Each wheel of a combat robot is driven through two chains, and a shaft between them carries a sprocket at each end. Two shafts are needed a year.

Positions in mm along the shaft, from the first chain's centre plane:

- 36-tooth sprocket: hub from −2.7 to 20.3. A loose spacer fills the 12 mm to the bearing.
- Bearing inner rings: 32.3 to 63.3 and 139.3 to 170.3, each locked by grub screws.
- 12-tooth pinion: teeth at 196.5, hub from 193.9 to 216.9, 27 in diameter.
- Bearings and sprockets can be bought with bores of 12, 15 or 20, the sprockets' hubs with DIN 6885 keyways and an M5 set screw opposite.
- Torque is 7 N·m continuous and 18 N·m at peak, at 1,000 rpm. The pinion's chain then pulls with 980 N.
- Sprockets must come off for repair.

The pinion overhangs its bearing, and that sets the diameter. From the bearing's middle to the teeth is 42 mm, so the chain bends the shaft with 980 × 0.042 = 41 N·m. A 15 mm shaft sees 124 MPa. At 12 mm it would be 240 MPa, too much for a shaft that turns under load. At 20 mm the pinion's hub would keep under 1 mm of metal over its keyway.

With one bore throughout, the shaft needs no shoulders. It is ground h7 bar in C45, faced to 219.6 mm so that it ends flush with both hubs. The bearings' grub screws hold it endways. Each end has a 1 mm chamfer to start the parts.

A round-ended keyseat, 5 mm wide, 16 mm long and 3 mm deep, is milled under the middle of each hub. Keys carry the torque, and the hubs' set screws hold the sprockets endways. With these slackened, the sprockets slide off the ends.

The model, in CadQuery:

```python
"""Countershaft. z runs along it from its end at the 36-tooth sprocket; the first chain's centre plane lies at z = 2.65."""

import cadquery as cq

TUBE = 25
UPRIGHT_X = 60
CHANNEL = UPRIGHT_X - TUBE / 2  # from the robot's middle to the face that carries the first bearing
TOOTH_W = 5.3
SPROCKET_LENGTH = 23
WHEEL_CHAIN_X = 214
INSERT_Z = 2.3
COUNTER_D = 15
SHAFT_PLAY = 0.01
COUNTER_KEY_W, COUNTER_KEY_LENGTH, COUNTER_KEY_SHAFT_DEPTH = 5, 16, 3  # DIN 6885 A
COUNTER_SPACER = 12
COUNTER_X = CHANNEL + INSERT_Z - COUNTER_SPACER - SPROCKET_LENGTH
MOTOR_CHAIN_X = COUNTER_X + TOOTH_W / 2
COUNTER_LENGTH = WHEEL_CHAIN_X - MOTOR_CHAIN_X + SPROCKET_LENGTH
COUNTER_KEY_Z = (SPROCKET_LENGTH / 2, COUNTER_LENGTH - SPROCKET_LENGTH / 2)

keyseats = (
    cq.Workplane("YZ")
    .workplane(offset=COUNTER_D / 2 - COUNTER_KEY_SHAFT_DEPTH)
    .pushPoints([(0, z) for z in COUNTER_KEY_Z])
    .slot2D(COUNTER_KEY_LENGTH, COUNTER_KEY_W, 90)
    .extrude(2 * COUNTER_KEY_SHAFT_DEPTH)
)

shaft = (
    cq.Workplane("XY")
    .circle((COUNTER_D - SHAFT_PLAY) / 2)
    .extrude(COUNTER_LENGTH)
    .edges("%CIRCLE")
    .chamfer(1)
    .cut(keyseats)
)

result = shaft
```
